- Closes the cable channel along a robot's forearm against rain and immersion, and carries the drum that covers the wrist drive. Positions are from the wrist axis, x toward the elbow; heights from the forearm's flat face.
- Forearm outline: a 100 mm ring round the wrist axis, then a beam 68 mm wide at x = 37, widening to a round end of 43 mm radius centred at x = 230. Blends of 10 mm radius join ring and beam.
- M3 threads in the forearm at (269, 0), (211, ±38) and (51, ±30.5), in bosses of 5.5 mm radius. The forearm's wall round the channel is 3.5 mm thick, and the seal must lie on wall and bosses.
- Drum: 100 mm flange seated 14 mm up, sealed by an O-ring of 84 mm bore; its four M3 on a 94 mm circle at 45° go on into the forearm.
- The wrist drive and its leads need an 80 mm opening. Beside it the leads rise 4 mm above the forearm's face.
- It helps the forearm to resist twist, 55 N m at peak, and takes handling and knocks. People work next to it.
- Yearly need: 100.

The drum's seat fixes the height at 14 mm, and a solid plate of that thickness would be dead weight at the end of an arm. The cover is milled from 6061-T6 plate and hollowed from below to a 2.5 mm skin with a 5 mm rim. The hollow also clears the leads where they rise beside the wrist.

It lies metal to metal on the forearm, so the joint passes on its share of the twist, and tight screws don't crush the seal. A groove 2 mm wide and 1.15 mm deep takes a 1.5 mm O-ring and squeezes it by 0.35 mm. The groove passes inside all nine screws, so no screw hole has to be sealed.

The five cover screws sink into counterbores 6 mm wide and 4 mm deep, which puts their heads 1 mm below the top. The outer edge is rounded by 3 mm for the people beside it. This lowers the counterbores' outer walls by up to 0.8 mm: at 3 mm deep, flush with the top, the heads would show that much of their sides, while at 4 mm the walls still stand 0.2 mm above them.

The rounding should stop at the ring, where the drum needs its full flat seat. But it follows edges that meet smoothly, so it runs on round the ring, and alone would leave the seat flat only to 94 mm of its 100 mm, with the drum's screws right on the brink. A disc of 99.4 mm, 14 mm high, added after the rounding and before the hollowing, gives the ring its square edge back. It stays 0.3 mm inside the ring's side, no more than the broken edge of the drum's flange takes anyway.

The part in FreeCAD (millimetres):

```python
"""Forearm cover. z = 0 lies on the forearm, metal to metal; the outer face is at z = COVER_T.

Here x runs from the elbow toward the wrist, whose axis is at x = FOREARM: a place that the brief gives as x is at FOREARM - x.
"""

import math
import FreeCAD as App
import Part
from FreeCAD import Vector

FOREARM = 382
CLEARANCE = {2.5: 2.9, 3: 3.4, 4: 4.5, 5: 5.5, 6: 6.6, 8: 9}
FACE_GROOVE = (2, 1.15)
HEEL_X, HEEL_R, WAIST_X, WAIST_HALF, RING_D = 152, 43, 345, 34, 100
COVER_T = 14
FOREARM_BLEND = 10
COVER_EDGE = 3
SEAT_EDGE = 0.3  # how far the drum's seat stays inside the ring's side
BEAM_WALL = 3.5
SCREW_BOSS = 5.5
CHANNEL_CORNER = 6.5
RING_ROOM = 80
COVER_SKIN = 2.5
COVER_RIM, CORD_INSET, CORD_RING, CORD_CORNER = 5, 2.5, 85, 6
COVER_SCREWS = [(113, 0), (171, 38), (171, -38), (331, 30.5), (331, -30.5)]
COVER_COUNTERBORE = (6, 4)  # deep enough to bury the heads where the rounded edge cuts into it
DRUM_PCD = 94

HEEL = Vector(HEEL_X, 0, 0)
WRIST = Vector(FOREARM, 0, 0)
TAPER = math.asin((HEEL_R - WAIST_HALF) / (WAIST_X - HEEL_X))
ALONG = Vector(math.cos(TAPER), -math.sin(TAPER), 0)  # along the upper flank, toward the wrist
OUTWARD = Vector(math.sin(TAPER), math.cos(TAPER), 0)


def polar(r, angle):
    return r * math.cos(math.radians(angle)), r * math.sin(math.radians(angle))


def circle_of(pcd, count, start=0):
    return [polar(pcd / 2, start + 360 * k / count) for k in range(count)]


def drill(shape, d, depth, places):
    """Holes from the outer face down."""
    for x, y in places:
        shape = shape.cut(Part.makeCylinder(d / 2, depth, Vector(x, y, COVER_T - depth)))
    return shape


DRUM_HOLES = circle_of(DRUM_PCD, 4, 45)
RING_SCREWS = [(FOREARM + x, y) for x, y in DRUM_HOLES]


def toward(a, b, distance):
    """The point at a distance from a, on the way to b."""
    return a + (b - a) * (distance / (b - a).Length)


def line(start, end):
    return Part.LineSegment(start, end).toShape()


def arc(centre, radius, start, end):
    """The shorter arc from start to end."""
    return Part.Arc(start, toward(centre, (start + end) * 0.5, radius), end).toShape()


def flank(s, inset):
    """A point s along the upper flank from the heel, and inset from it."""
    return HEEL + ALONG * s + OUTWARD * (HEEL_R - inset)


def flank_places(point, inset, reach):
    """The two places along the inset flank that are at the distance reach from a point."""
    v = point - HEEL
    middle = v.dot(ALONG)
    half = math.sqrt(reach**2 - (HEEL_R - inset - v.dot(OUTWARD)) ** 2)
    return middle - half, middle + half


def symmetric_face(elbow_x, start, side, end, wrist_x):
    """The upper side and its mirror image, joined by arcs through the x axis."""
    elbow_arc = Part.Arc(Vector(start.x, -start.y, 0), Vector(elbow_x, 0, 0), start).toShape()
    wrist_arc = Part.Arc(end, Vector(wrist_x, 0, 0), Vector(end.x, -end.y, 0)).toShape()
    lower = [e.mirror(Vector(0, 0, 0), Vector(0, 1, 0)) for e in reversed(side)]
    return Part.Face(Part.Wire([elbow_arc] + side + [wrist_arc] + lower))


def beam_outline():
    """The beam seen along the wrist axis: a round heel and tapering flanks, blended into the ring."""
    s = flank_places(WRIST, -FOREARM_BLEND, RING_D / 2 + FOREARM_BLEND)[0]
    blend = flank(s, -FOREARM_BLEND)
    start = flank(0, 0)
    end = toward(WRIST, blend, RING_D / 2)
    side = [line(start, flank(s, 0)), arc(blend, FOREARM_BLEND, flank(s, 0), end)]
    return symmetric_face(HEEL_X - HEEL_R, start, side, end, FOREARM + RING_D / 2)


def channel_outline(wall=BEAM_WALL, room=RING_ROOM, corner=CHANNEL_CORNER, ring_corner=0):
    """The cable channel: it passes the screw bosses and opens into the room round the wrist drive."""
    boss = SCREW_BOSS + wall - BEAM_WALL
    heel_r = HEEL_R - wall
    heel_screw, flank_screw, waist_screw = [Vector(*COVER_SCREWS[i], 0) for i in (0, 1, 3)]

    # round the boss at the heel
    gap = HEEL_X - heel_screw.x
    a = ((heel_r - corner) ** 2 - (boss + corner) ** 2 + gap**2) / (2 * gap)
    centre = Vector(HEEL_X - a, math.sqrt((heel_r - corner) ** 2 - a**2), 0)
    start = toward(heel_screw, centre, boss)
    on_heel = toward(HEEL, centre, heel_r)
    side = [arc(centre, corner, start, on_heel), arc(HEEL, heel_r, on_heel, flank(0, wall))]

    # round the boss on the flank
    s1, s2 = flank_places(flank_screw, wall + corner, boss + corner)
    c1, c2 = flank(s1, wall + corner), flank(s2, wall + corner)
    p1, p2 = toward(flank_screw, c1, boss), toward(flank_screw, c2, boss)
    side += [
        line(flank(0, wall), flank(s1, wall)),
        arc(c1, corner, flank(s1, wall), p1),
        arc(flank_screw, boss, p1, p2),
        arc(c2, corner, p2, flank(s2, wall)),
    ]

    # under the boss at the waist, and on into the room
    s3 = flank_places(waist_screw, wall + corner, boss + corner)[0]
    c3 = flank(s3, wall + corner)
    p3 = toward(waist_screw, c3, boss)
    y = waist_screw.y - boss
    below = Vector(waist_screw.x, y, 0)
    reach = math.sqrt((room / 2 + ring_corner) ** 2 - (y + ring_corner) ** 2)
    mouth = Vector(FOREARM - reach, y, 0)
    side += [
        line(flank(s2, wall), flank(s3, wall)),
        arc(c3, corner, flank(s3, wall), p3),
        arc(waist_screw, boss, p3, below),
        line(below, mouth),
    ]
    end = mouth
    if ring_corner:
        centre = mouth + Vector(0, ring_corner, 0)
        end = toward(WRIST, centre, room / 2)
        side.append(arc(centre, ring_corner, mouth, end))
    return symmetric_face(heel_screw.x + boss, start, side, end, FOREARM + room / 2)


def cord_outline(grow):
    """The way of the cover's O-ring: on the forearm's wall, with all screws outside it."""
    return channel_outline(CORD_INSET - grow, CORD_RING + 2 * grow, CHANNEL_CORNER + grow, CORD_CORNER - grow)


cover = beam_outline().extrude(Vector(0, 0, COVER_T))
cover = cover.makeFillet(COVER_EDGE, [e for e in cover.Edges if e.BoundBox.ZMin > COVER_T - 0.01])
# the rounding runs on round the ring; this gives the drum its flat seat back
cover = cover.fuse(Part.makeCylinder(RING_D / 2 - SEAT_EDGE, COVER_T, WRIST)).removeSplitter()
cover = cover.cut(channel_outline(COVER_RIM).extrude(Vector(0, 0, COVER_T - COVER_SKIN)))

groove_depth = Vector(0, 0, FACE_GROOVE[1])
groove = cord_outline(FACE_GROOVE[0] / 2).extrude(groove_depth)
groove = groove.cut(cord_outline(-FACE_GROOVE[0] / 2).extrude(groove_depth))
cover = cover.cut(groove)

cover = drill(cover, RING_ROOM, COVER_T, [(FOREARM, 0)])
cover = drill(cover, CLEARANCE[3], COVER_T, COVER_SCREWS + RING_SCREWS)
cover = drill(cover, *COVER_COUNTERBORE, COVER_SCREWS)

result = cover.removeSplitter()
Part.show(result)
```
